Two arms of a folding drone carry a radiator, and on these the folded propeller blades lie outside it. Something must keep the blades still in the van and off the radiator.

Distances are from the arm's axis:

- The radiator is a box 94 mm wide, centred on the arm. Its faces are 24 and 56 mm out, and its sides are smooth where the part sits.
- The two blades take up the space from about 77 to 94 mm out. Sideways they reach 40 mm one way and 65 mm the other.
- The second arm has mirrored blades.
- It goes on and comes off by hand, and must not mark blades or bend fins.
- Keep within 150 mm of the axis.

The yearly number is 200.

The arm's tube is hidden behind the radiator, so the holder grips the radiator's two sides. Its notch is 90 mm wide for a 94 mm box, which squeezes the foam by 2 mm at each side. It reaches 18 mm down the sides and stops on the outer face, so the depth sets itself. The legs beside the notch are about 15 mm wide or more, so they press instead of splaying.

The blades go through one closed slot, 20 mm wide, from 78 to 98 mm out. It spans 41 mm one way and 68 mm the other. The blade edge nearest the radiator presses about 1 mm into the foam, which gives way; outward and sideways the blades have 1 to 4 mm of room. Between slot and radiator remain 22 mm of foam.

Everything lies in one outline, so it is laser-cut from 20 mm sheet of firm closed-cell EVA foam, 100 kg/m³. This foam softens at about 70 °C, and after a flight the radiator can be hotter. The holder must go on only once the radiator is cool enough to touch, or its legs take a set and lose their grip. Turned over, it fits the mirrored arm.

CAD program (FreeCAD, mm):

```python
"""Radiator holder. The blade holder of the two arms that carry a radiator: it grips the radiator's sides."""

import math

import FreeCAD as App
import Part
from FreeCAD import Vector

FOAM_T, FOAM_OUT, FOAM_RIM, FOAM_SLOT_Z = 20, 108, 7, 88
FOAM_PINCH = 2
WIDE_SLOT = (-41, 68, 20)
RADIATOR_CLAMP = (35, 41, 24, 66, 10, 56)
RADIATOR_W = 94
RADIATOR_T = 32


def rounded_face(corners):
    """A flat face from corners (x, y, radius), each rounded by its radius."""
    points = [Vector(x, y, 0) for x, y, _ in corners]
    arcs, ends = [], []
    for i, (_, _, radius) in enumerate(corners):
        p = points[i]
        before = (points[i - 1] - p).normalize()
        after = (points[(i + 1) % len(points)] - p).normalize()
        half = before.getAngle(after) / 2
        start = p + before * (radius / math.tan(half))
        end = p + after * (radius / math.tan(half))
        centre = p + (before + after).normalize() * (radius / math.sin(half))
        a = math.atan2(start.y - centre.y, start.x - centre.x)
        b = math.atan2(end.y - centre.y, end.x - centre.x)
        if before.cross(after).z > 0:  # an inward corner turns clockwise
            a, b = b, a
        if b < a:
            b += 2 * math.pi
        circle = Part.Circle(centre, Vector(0, 0, 1), radius)
        arcs.append(Part.ArcOfCircle(circle, a, b).toShape())
        ends.append((start, end))
    edges = []
    for i, arc in enumerate(arcs):
        edges.append(Part.LineSegment(ends[i - 1][1], ends[i][0]).toShape())
        edges.append(arc)
    return Part.Face(Part.Wire(edges))


def holder_sketch(near, near_half, shoulder, slot):
    """A foam plate from beside the radiator (x = near) out to a slot that takes both blades. x is the distance from the arm's axis."""
    left, right = slot[0] - FOAM_RIM, slot[1] + FOAM_RIM
    outline = rounded_face([
        (near, -near_half, 4),
        (shoulder, min(left, 6 - near_half), 13),
        (FOAM_OUT, left, 13),
        (FOAM_OUT, right, 13),
        (shoulder, right, 13),
        (near, near_half, 4),
    ])
    x0, x1 = FOAM_SLOT_Z - slot[2] / 2, FOAM_SLOT_Z + slot[2] / 2
    opening = rounded_face([(x0, slot[0], 3), (x1, slot[0], 3), (x1, slot[1], 3), (x0, slot[1], 3)])
    return outline.cut(opening).Faces[0]


plate = holder_sketch(38, 64, 64, WIDE_SLOT)
part = plate.translated(Vector(0, 0, -FOAM_T / 2)).extrude(Vector(0, 0, FOAM_T))

grip = RADIATOR_W - 2 * FOAM_PINCH
radiator = Part.makeBox(RADIATOR_T, grip, FOAM_T + 2, Vector(RADIATOR_CLAMP[2], -grip / 2, -FOAM_T / 2 - 1))

result = part.cut(radiator)
Part.show(result)
```
